The user aims a lamp by hand and it has to stay there. Its steel arm ends in a flat foot, 7.84 mm wide and 1.6 thick, from 5 behind to 6 ahead of an M3 screw. It turns about this screw under 8 mm disc springs pressing with about 220 N. Your part lies beneath the foot, gives it steady friction and ends its swing 30° either side of square to the tube.

It rests on a flat cut along a plastic tube. From the pivot screw, the datum, this flat runs 10.5 mm forward and 19.5 aft, and is 10.8 wide. A second M3 screw with a 5.6 mm head passes 14 mm aft of the datum. Hand force is 10 N at the lamp, 35 mm from the pivot. It lives in salt water and silt. Quantity: 80 a year.

Friction face and end stops can be one small plate. I print it in PA12, which doesn't corrode and won't gall the steel foot.

The base is 28 × 9 mm and 1.2 thick, inside the tube's flat all round. Its two 3.2 mm holes match the screws, so the second screw keeps it from turning with the lamp.

A lug stands fore and aft of the foot, as high as the foot is thick. Each lug comes to a point 4.53 mm from the pivot, with flanks sloped at 30°. At the end of its swing the foot's edges lie flat along two opposite flanks, for 3.7 mm ahead of the screw and 2.7 behind, instead of hitting corners. The hand's 350 N mm over an arm of 7.8 mm is 45 N, on 4.4 mm² at the shorter contact: about 10 MPa. The aft lug stops 1.2 mm short of the second screw's head.

The model, in build123d:

```python
"""Lamp seat. The stalk's friction face; x runs aft, and the flanks of its two lugs end the stalk's swing."""

import math
from build123d import *

def cos(degrees):
    return math.cos(math.radians(degrees))


def tan(degrees):
    return math.tan(math.radians(degrees))


PIVOT_AT = 12
BALLAST_SCREW_AT = 26
STALK_D = 4
STALK_HOLE = 3.2
STALK_FLAT_T = 0.4 * STALK_D
STALK_FLAT_W = 1.96 * STALK_D
LAMP_AIM = 30
SEAT_T, SEAT_W, SEAT_LUG_END, SEAT_END = 1.2, 9, 10, 18  # the seat lies under the stalk, the lamp's steel arm

apex = STALK_FLAT_W / 2 / cos(LAMP_AIM)
flank = apex + SEAT_W / 2 * tan(LAMP_AIM)
with BuildPart() as seat:
    with Locations((-SEAT_LUG_END, 0)):
        Box(SEAT_LUG_END + SEAT_END, SEAT_W, SEAT_T, align=(Align.MIN, Align.CENTER, Align.MIN))
    with BuildSketch(Plane.XY.offset(SEAT_T)):
        with PolarLocations(0, 2):
            Polygon((apex, 0), (flank, -SEAT_W / 2), (SEAT_LUG_END, -SEAT_W / 2), (SEAT_LUG_END, SEAT_W / 2), (flank, SEAT_W / 2), align=None)
    extrude(amount=STALK_FLAT_T)
    with Locations((0, 0), (BALLAST_SCREW_AT - PIVOT_AT, 0)):
        Hole(STALK_HOLE / 2)

result = seat.part
```
